Design the diagonal that stops one bay of a screen's deck frame from racking. It joins two parallel steel tubes of 108 mm diameter, which lie level across the machine with their axes 610 mm apart and are 1466 mm long; it is to be welded at the height of those axes. Lengthwise bars cross above, their lower edges 35 mm over the axes. The frame shakes in a circle at 16.2 Hz and 4.2 g, with gravity on top, and the diagonal must not resonate. Three frames per machine make 120 pieces a year.

Between the tubes' flanks there is 610 - 108 = 502 mm. I set the bar at 60 degrees to the machine's length, which makes it 502/cos 60 = 1004 mm along its middle. Both ends are mitred parallel, so the piece is a plain sawn length of 25 mm square S235 and needs no drilling.

The size comes from shaking. The bar weighs 4.9 kg; at 5.2 g that is 250 N spread along it, and about 12 MPa in bending. Even with ends free to pivot, its own first frequency is near 58 Hz, well above 16.2 Hz.

Its top face lies 12.5 mm above the tube axes, which leaves 22.5 mm under the lengthwise bars. The flat mitre touches the round tube at mid-height and stands off 1.5 mm at the top and bottom edges, a gap that the weld fills.

CAD program (OpenSCAD, mm):

```openscad
// Third brace.

$fn = 96;

BEAM_AT = [905, 1530, 2140, 2790, 3440, 4090];
BEAM_D = 108;
BOX_W = 60;
MESH_FROM = 210;
MESH_PLAY = 0.5;
FEED_STOP = MESH_FROM - MESH_PLAY;
FEED_BEAM = [FEED_STOP + BOX_W / 2, -130];
BAYS = [
    for (i = [0 : len(BEAM_AT) - 1])
        [
            i == 0 ? FEED_BEAM[0] + BOX_W / 2 : BEAM_AT[i - 1] + BEAM_D / 2,
            BEAM_AT[i] - BEAM_D / 2
        ]
];  // from beam to beam
BRACE_W = 25;
BRACE_ANGLE = 60;

function brace_length(bay) = (BAYS[bay][1] - BAYS[bay][0]) / cos(BRACE_ANGLE);

module brace(bay) {
    half = brace_length(bay) / 2;
    mitre = BRACE_W / 2 * tan(BRACE_ANGLE);

    linear_extrude(height = BRACE_W, center = true)
        polygon([
            [-half - mitre, -BRACE_W / 2],
            [half - mitre, -BRACE_W / 2],
            [half + mitre, BRACE_W / 2],
            [mitre - half, BRACE_W / 2]
        ]);
}

brace(bay = 2);
```
